Two motor-control boards in a mower's electrical box get hot at 19 A, and at 40 A for up to 10 s, and this part leads their heat into the box's steel wall, which lies 8.5 mm behind them; 500 are needed a year. The boards' middles are 71 mm apart, and each has two hot areas, 20 mm wide and 36 mm high, centred 22 mm to either side of its middle and covered by soft insulating pads 3 mm thick. Level with the board's middle but 9 mm above the line through those areas, the live pins of a plug stick out, and 8.5 mm below that line a 4.2 mm standoff crosses the gap. Thermal adhesive holds the part to the wall, on a patch that is kept free of paint.

The heat has to spread sideways before it enters a thin steel wall, which conducts poorly. One aluminium plate under both boards does that, and laser cutting gives its outline and openings in one go.

The thickness is 6 mm. With the 3 mm pads that makes 9 mm in a gap of 8.5, so the pads are squeezed by 0.5 mm and touch everywhere. At about 100 g the plate stores some 90 J per kelvin, which softens the 10 s peaks.

It measures 139 × 48 mm and reaches 2 mm beyond the outer pads and 6 mm above and below them. Two windows of 18 × 11 mm keep metal away from the plugs' live pins and still fit in the 24 mm between two pads. Two 6 mm holes let the standoffs through. The temperature reached is to be measured.

CAD program (OpenSCAD, mm):

```openscad
// Heat spreader.
// It lies with z = 0 on the wall behind both boards and +y pointing down, with room for the motor plugs' pins and the middle standoffs.

$fn = 96;
eps = 0.01;

BRIDGE_W = 68;
BRIDGE_XS = [210, 139];
BRIDGE_PROP = [0, 17.5];
BRIDGE_HOT = [22, 9];
SPREADER_T = 6;
SPREADER_H = 48;
BRIDGE_PLUG_MOTOR = [0, 0];

apart = BRIDGE_XS[0] - BRIDGE_XS[1];

module rounded_rectangle(w, h, r) {
    offset(r) square([w - 2 * r, h - 2 * r], center = true);
}

module heat_spreader() {
    difference() {
        linear_extrude(SPREADER_T)
            rounded_rectangle(apart + BRIDGE_W, SPREADER_H, 3);

        for (x = [-apart / 2, apart / 2]) {
            translate([x, BRIDGE_PLUG_MOTOR[1] - BRIDGE_HOT[1], -eps])
                linear_extrude(SPREADER_T + 2 * eps)
                    rounded_rectangle(18, 11, 3);
            translate([x, BRIDGE_PROP[1] - BRIDGE_HOT[1], -eps])
                cylinder(r = 3, h = SPREADER_T + 2 * eps);
        }
    }
}

heat_spreader();
```
